- Closes the light window that wraps round each upper corner of a robot's body, and glows blue.
- Cover: 1.2 mm steel, outside corner radius 50 mm. The part sits behind it.
- Datum: the sharp corner where the outer faces would meet. The window is 11 mm high. It reaches 118 mm along the side at its lower edge and 88 at its upper; along the end, 86 and 81.
- Left and right corners are mirrored.
- No fastener may show outside.
- A flexible LED strip, 10 mm high, is glued to its back.
- Room: a ledge inside the cover lies 9 mm above the window.
- Indoors; trolleys and boxes knock against it.
- 800 a year.

The part has to pass blue light and follow a round corner, so I use 3 mm blue acrylic. It is laser cut as a plain strip and bent hot over a form. A mould wouldn't pay for a shape this simple.

The outer radius is 48.3 mm: the cover's 50 less 1.2 of steel and 0.5 of foam tape. So the lens lies behind the steel's face, which takes most knocks. The strip is 23 mm high, 6 mm more than the window above and below. That takes tape 5 mm wide with 1 mm to spare, so no tape shows, and it stays 3 mm under the ledge.

The window's slanting ends are cut in the cover only. The strip ends square, 6 mm past the longest edge, and is symmetric about its mid-height. Turned over, it fits the mirrored corner, so one piece serves all four.

CAD program (CadQuery, mm):

```python
"""Corner lens. Symmetric about its own mid-height, so that one piece fits all four corners.

Origin in the middle of the robot's body, at the strip's mid-height; the brief's datum corner lies at x = 340, y = 220.
"""

import cadquery as cq

END, SIDE, CORNER_R = 340, 220, 50  # half length, half width, corner radius
SKIN = 1.2  # sheet gauge
LIGHT_Z, LIGHT_X, LIGHT_Y = (298, 309), (222, 252), (134, 139)  # corner windows: lower edge, upper edge
LENS_T = 3
LENS_LAP = 6
LENS_TAPE = (5, 0.5)
LENS_INSET, LENS_H = SKIN + LENS_TAPE[1], LIGHT_Z[1] - LIGHT_Z[0] + 2 * LENS_LAP

inset = LENS_INSET
high = LENS_H
t = LENS_T
lap = LENS_LAP

strip = (
    cq.Workplane("XY")
    .workplane(offset=-high / 2)
    .moveTo(LIGHT_X[0] - lap, SIDE - inset)
    .lineTo(END - CORNER_R, SIDE - inset)
    .tangentArcPoint((END - inset, SIDE - CORNER_R), relative=False)
    .lineTo(END - inset, LIGHT_Y[0] - lap)
    .lineTo(END - inset - t, LIGHT_Y[0] - lap)
    .lineTo(END - inset - t, SIDE - CORNER_R)
    .tangentArcPoint((END - CORNER_R, SIDE - inset - t), relative=False)
    .lineTo(LIGHT_X[0] - lap, SIDE - inset - t)
    .close()
    .extrude(high)
)

result = strip
```
